- Sets the tension of a toothed belt in a robot's shoulder by pushing a sliding servo carrier along a fixed plate.
- Datum: an M4 thread in that plate, which is 4 mm steel.
- What it pushes: the round head of an M5 screw on the carrier, 8.5 mm across and 5 mm high, standing on the plate's face. It slides on a line through the datum.
- Travel: the screw's axis moves from 10.3 mm (belt slack) to 18.3 mm (fully tight) from the datum.
- Load: up to 460 N of belt pull, straight towards the datum. The carrier has clamp screws of its own, tightened afterwards.
- A wall stands 14 mm to one side of the datum; the other side is open.
- Set from one face, with ordinary hex keys.
- Two a year, indoors.

An 8 mm stroke against a round screw head suits an eccentric disc. The stroke is twice the throw, so the throw is at least 4 mm. With a 20 mm disc and an 8.5 mm head, the two axes would then lie 14.25 ± 4 mm apart, or 10.25 to 18.25 mm. The belt's pull also takes up the pivot hole's play, (4.5 - 4) / 2 = 0.25 mm, so such a disc would push the screw only to 18.0 mm, 0.3 mm short of fully tight. The throw is therefore 4.5 mm, which gives 9.5 to 18.5 mm with the play taken up. The 0.2 mm to spare covers an M5 head and an M4 thread at their smallest, 0.11 + 0.08 mm. Turned through the open side, the disc never reaches more than 10 mm towards the wall.

The pull needs about 460 × 0.0045 = 2.1 N m to hold. A hexagon cut through the disc, 9 mm from the pivot hole, takes a 4 mm key. Against the disc's turning, the contact slopes by up to 27 degrees (its sine is 4.5 / 10), too steep for friction to hold, so the screw through the 4.5 mm pivot hole clamps the cam once it is set.

It is flat, so it is laser-cut complete from 3 mm S355 and zinc plated. The thickness stays below the 5 mm screw head, so the whole edge bears.

CAD program (OpenSCAD, mm):

```openscad
// Tension cam.
// A 4 mm hex key turns it against the carrier's upper screw, and its own screw clamps it.

$fn = 96;

CAM_D = 20;
CAM_THROW = 4.5;  // half the stroke, and 0.5 for the pivot hole's play and small screws
CAM_T = 3;
CLEAR_4 = 4.5;  // M4, ISO 273, medium
HEX_AF = 4.2;  // across the flats

module tension_cam() {
    linear_extrude(CAM_T)
        difference() {
            translate([CAM_THROW, 0]) circle(d = CAM_D);
            circle(d = CLEAR_4);
            translate([2 * CAM_THROW, 0])
                rotate(30) circle(d = HEX_AF / cos(30), $fn = 6);
        }
}

tension_cam();
```
